A toy drone's camera sits in a two-part housing that the user tilts by hand, from level to 75° down. This is the rear part.

Datum: tilt axis along y through the origin, x to the rear, z up with the camera level; mm.

- Front part: meets at the plane x = 0, outline 17.8 x 13.4. Side bosses of radius 4.8 to |y| 11.2, then 4.1 to 13. It has Ø1.5 sockets, 3.2 deep, at (y, z) = (6.6, 4.3) and (-6.6, -4.3).
- Bearings, shared by both parts: Ø4.7 bores, |y| 13.2 to 15.3, each with a 3 x 1 O-ring at |y| 14.5.
- Sensor: 8 x 8, rear face at x = -3, held by the front part; it must not be crushed, nor fall back.
- Its flat cable needs a passage 5 wide to the rear and upward, and is already attached at assembly.
- Fixed stops, |y| up to 5.4: a ledge at z = -1 from x = 8.8 (level), and an edge at about x = 0.9, z = 7.5 (75°).
- Elsewhere, stay within 7.2 of the axis, but within 4.2 beyond |y| 11.6, where the bearings' fixed stalks stand close behind.
- Yearly need: 100,000.

Because the housing turns close under the drone's nose, its back is rounded to a radius of 6.9 mm about the tilt axis. It is injection moulded in ABS, drawn along x, with 1.1 mm walls.

The parting plane runs through the axis, so this piece carries half of each trunnion: a Ø4.5 journal, then a Ø3.1 stub that stretches the O-ring slightly. Two Ø1.4 pins line the halves up before they are glued.

Two lugs, 2 mm thick, reach 9.6 mm from the axis. They rest on the ledge at level and strike the upper edge at 75°.

Two ribs end 0.15 mm behind the sensor. They catch it if it slips, and moulding scatter does not turn them into a clamp.

The cable's notch is 5.2 mm wide and open to the seam and the top. The cable is laid in sideways, with no threading of its connector.

The model, in OpenSCAD:

```openscad
// Camera back.

$fn = 96;
eps = 0.01;

WALL = 1.0;
SHELL = 1.1;
DRAFT = 0.7;
CAMERA_W = 17.8;
CAMERA_H = 13.4;
EYE_KNOB_Y = [13.2, 16.6];
EYE_BORE = 4.7;
JOURNAL_PLAY = 0.2;
JOURNAL_END = 13.8;
RING_BORE = 3;
RING_STRETCH = 0.1;
LUG_REACH = 9.6;  // tilt stops
LUG_HALF = 1;
LUG_Y = [3.6, 5];
CAMERA_PIN = [6.6, 4.3];
SENSOR_BACK = -3;
SENSOR_PLAY = 0.15;
EYE_WALL = 1.3;

CAMERA_PINS = [CAMERA_PIN, -CAMERA_PIN];


// A drafted block along z that has the given size at true_at; a positive angle narrows it upward.
module tapered(x0, x1, y0, y1, low, high, true_at, angle = DRAFT) {
    bottom = [x1 - x0, y1 - y0] + [2, 2] * (true_at - low) * tan(angle);
    top = [x1 - x0, y1 - y0] + [2, 2] * (true_at - high) * tan(angle);
    translate([(x0 + x1) / 2, (y0 + y1) / 2, low])
        linear_extrude(height = high - low, scale = [top.x / bottom.x, top.y / bottom.y])
            square(bottom, center = true);
}

// A drafted boss along z, d across at its tip, which is the lower end.
module peg(d, root, tip) {
    translate([0, 0, tip])
        cylinder(h = root - tip, r1 = d / 2, r2 = d / 2 + (root - tip) * tan(DRAFT));
}

module rod(d, low, high) {
    translate([0, 0, low]) cylinder(h = high - low, d = d);
}

// A drafted rib along z, with these sizes at its tip.
module rib(x0, x1, y0, y1, root, tip) {
    tapered(x0, x1, y0, y1, min(root, tip), max(root, tip), tip, tip > root ? DRAFT : -DRAFT);
}

// A pin or journal with a chamfered tip.
module pin(d, root, tip, size = 0.3) {
    way = tip > root ? 1 : -1;
    rotate_extrude()
        polygon([[0, root], [d / 2, root], [d / 2, tip - way * size], [d / 2 - size, tip], [0, tip]]);
}

// The right side and its twin on the left.
module mirrored() {
    children();
    mirror([0, 1, 0]) children();
}

module along_x() {
    rotate([90, 0, 90]) children();
}

module along_y() {
    rotate([-90, 0, 0]) children();
}

// A drafted prism with rounded corners, true to size at z = 0.
module rounded(width, height, radius, low, high) {
    hull()
        for (a = [-1, 1], b = [-1, 1])
            translate([a * (width / 2 - radius), b * (height / 2 - radius), low])
                cylinder(h = high - low, r1 = radius - low * tan(DRAFT), r2 = radius - high * tan(DRAFT));
}

// Half section of a round step with a rounded rim.
module step(r, low, high, radius) {
    hull() {
        translate([0, low]) square([r, high - low - radius]);
        translate([0, low]) square([r - radius, high - low]);
        translate([r - radius, high - radius]) circle(radius);
    }
}

// The back of the camera with its side bosses, or the room inside.
module camera_skin(depth = 0) {
    intersection() {
        along_x() rounded(CAMERA_W - 2 * depth, CAMERA_H - 2 * depth, 1.7 - depth, -1, 8);
        along_y() rod(CAMERA_H + 0.4 - 2 * depth, -10, 10);
    }
    mirrored() along_y() rotate_extrude() {
        step(4.8 - depth, 7, 11.2 - depth, 0.5);
        step(4.1 - depth, 7, EYE_KNOB_Y[0] - 0.2 - depth, 0.4);
    }
}

module journals() {
    mirrored() along_y() {
        rod(EYE_BORE - JOURNAL_PLAY, 12.6, JOURNAL_END);
        pin(RING_BORE + RING_STRETCH, 12.6, EYE_KNOB_Y[1] - EYE_WALL - 0.2, 0.2);
    }
}

// Open to the seam, so that the flat cable is laid in; the nose hides it.
module cable_notch() {
    along_x() tapered(-2.6, 2.6, -0.6, 9, -1, 9, 0, -DRAFT);
}

module fittings() {
    intersection() {
        along_x()
            for (p = CAMERA_PINS)
                translate(p) peg(3.5, 7, 0);
        camera_skin(WALL / 2);
    }
}

module shell() {
    difference() {
        intersection() {
            union() {
                camera_skin();
                journals();
            }
            translate([0, -20, -20]) cube(40);
        }
        camera_skin(SHELL);
    }
}

difference() {
    union() {
        shell();
        fittings();
        along_x()
            for (p = CAMERA_PINS)
                translate(p) pin(1.4, 0.3, -2.6);
        // lugs, and the ribs behind the sensor
        mirrored() {
            translate([CAMERA_H / 2 - 0.3, LUG_Y[0], -LUG_HALF])
                cube([LUG_REACH - CAMERA_H / 2 + 0.3, LUG_Y[1] - LUG_Y[0], 2 * LUG_HALF]);
            along_x() rib(3, 3 + SHELL, -1.5, 1.5, CAMERA_H / 2 - 0.5, SENSOR_BACK + SENSOR_PLAY);
        }
    }
    cable_notch();
}
```
